- Bottom of an open-fronted box that holds a drum clamp and its air cylinder.
- Datum: the cylinder's axis, vertical; x toward the box's back.
- Cylinder: stands on top, 75.5 mm square, with four M8 threads in its foot on a 56.5 mm square. Thrust up to 2.5 kN, either way.
- Box: back plate's inner face at x = 43, side plates' inner faces at y = ±62.
- The clamp's two heels stand on top, from x = −45 to −15, close to each side plate. They may bring the drum's full 3 kN down, and push 3 kN toward the back through small stops fixed on this part.
- Indoors, with drips from drums.
- 30 a year.

The floor carries the cylinder's thrust in its middle and the drum's weight near its sides. A plain rectangle does it, 88 × 124 mm, filling the box from the heels' front edge to the back plate. I use S355, because it is welded to the back and the sides and the heel stops are welded on top.

Thickness is the real choice. Treated as a strip held at both sides, the plate bends under 2.5 kN with 2,500 × 124 / 8 = 38,750 N mm. At 12 mm that is about 18 MPa. The thickness also gives the screw heads below a stiff seat and stands up to the welds around it.

The outline is laser-cut. The four 9 mm holes are smaller than the plate is thick, so they are drilled. Their clearance on M8 takes up what the welding moves.

The model, in build123d:

```python
"""Clamp floor."""

from collections import namedtuple
from functools import cache
from build123d import *

Tube = namedtuple("Tube", "deep wide wall corner")
COMPACT_HOLES = 56.5
POST = Tube(80, 80, 5, 10)
POST_X = 580
POST_FACE = POST_X - POST.wide / 2
CLAMP_FRONT = 440
CLAMP_Y = 62
CLAMP_T = 12
BEAK_RAM_X = 485
CLEAR = {5: 5.5, 6: 6.6, 8: 9, 10: 11, 12: 13.5, 16: 17.5, 20: 22}
BOTH = (1, -1)
FROM_LEFT = (Align.MIN, Align.CENTER)


def square_of(pitch):
    return [(x * pitch / 2, y * pitch / 2) for x in BOTH for y in BOTH]


def holes(d, points):
    """Round holes in the sketch."""
    with Locations(*points):
        Circle(d / 2, mode=Mode.SUBTRACT)


@cache
def make_clamp_floor():
    with BuildPart() as plate:
        with BuildSketch():
            with Locations((CLAMP_FRONT - BEAK_RAM_X, 0)):
                Rectangle(POST_FACE - CLAMP_T - CLAMP_FRONT, 2 * CLAMP_Y, align=FROM_LEFT)
            holes(CLEAR[8], square_of(COMPACT_HOLES))
        extrude(amount=CLAMP_T)
    return plate.part


result = make_clamp_floor()
```
